An 82 kg transformer hangs on the rear cross tube of a machine, on two posts. Design the post; 24 a year.

Heights count from the cross tube's underside. The tube is 80 mm square and has M8 threads for each post at heights 22 and 58. The transformer's ears, 5 mm thick, have holes at 220 and 410 and end at 430; its centre of mass is 130 mm out from the post's outer face. Keep the post within 60 mm of depth.

A solid bar, 30 wide, 41.5 deep and 420 long, goes inside the post from height 5 to 425. It has the M8 threads for the transformer and keeps the lower bolts from crushing the post. Allow for jolts of twice the weight in transport.

Half the transformer is 402 N. It acts 180 mm from the cross tube, so each post carries 72 N m, and 145 N m in a jolt. Square tube 50 x 50 x 4, with its rounded corners and less the 9 mm holes in both walls, has a section modulus of about 7,970 mm³, which gives 18 MPa of the steel's 235. Its inside is nominally 42 mm, which leaves the 41.5 mm bar 0.5 mm to spare, and the depth stays under 60. The tube's tolerance and the weld seam inside it can take up more than that. So turn the seam to a side wall, where the 30 mm bar leaves 6 mm, and mill each bar to 0.5 mm less than its tube measures inside.

S235 tube is sawn to 465 mm. It starts 5 mm below the cross tube and ends at 460, 30 mm above the ears.

The two sets of holes differ. The lower pair, 9 mm at heights 22 and 58, goes through both walls, because those bolts run on into the cross tube. The upper pair, at 220 and 410, is drilled only in the outer wall; those bolts end in the bar. Clamped between ear and bar, the thin wall needs no thread.

CAD program (CadQuery, mm):

```python
"""Transformer post. The cross tube's underside is at z = 80 and its face at y = 0; the transformer hangs on the -y side."""

import cadquery as cq

TRAFO_BOLT_ZS = (300, 490)
TRAFO_POST, TRAFO_POST_WALL, TRAFO_POST_Z, TRAFO_POST_BOLT_ZS = 50, 4, (75, 540), (102, 138)
CLEAR = {4: 4.5, 5: 5.5, 6: 6.6, 8: 9, 10: 11, 12: 13.5}


def tube(span, at, w, h, wall):
    """Rectangular hollow section, corner radius twice the wall."""
    plane = cq.Workplane("XY", origin=(*at, span[0]))
    length = span[1] - span[0]
    outer = plane.rect(w, h).extrude(length).edges("|Z").fillet(2 * wall)
    inner = plane.rect(w - 2 * wall, h - 2 * wall).extrude(length).edges("|Z").fillet(wall)
    return outer.cut(inner)


def drill(body, points, d, depth):
    """Holes from the post's -y face inwards; points are (x, z)."""
    return (
        body.copyWorkplane(cq.Workplane("XZ", origin=(0, -TRAFO_POST, 0)))
        .pushPoints(points)
        .circle(d / 2)
        .cutBlind(-depth)
    )


post = tube(TRAFO_POST_Z, (0, -TRAFO_POST / 2), TRAFO_POST, TRAFO_POST, TRAFO_POST_WALL)
post = drill(post, [(0, z) for z in TRAFO_POST_BOLT_ZS], CLEAR[8], TRAFO_POST)
post = drill(post, [(0, z) for z in TRAFO_BOLT_ZS], CLEAR[8], TRAFO_POST_WALL)

result = post
```
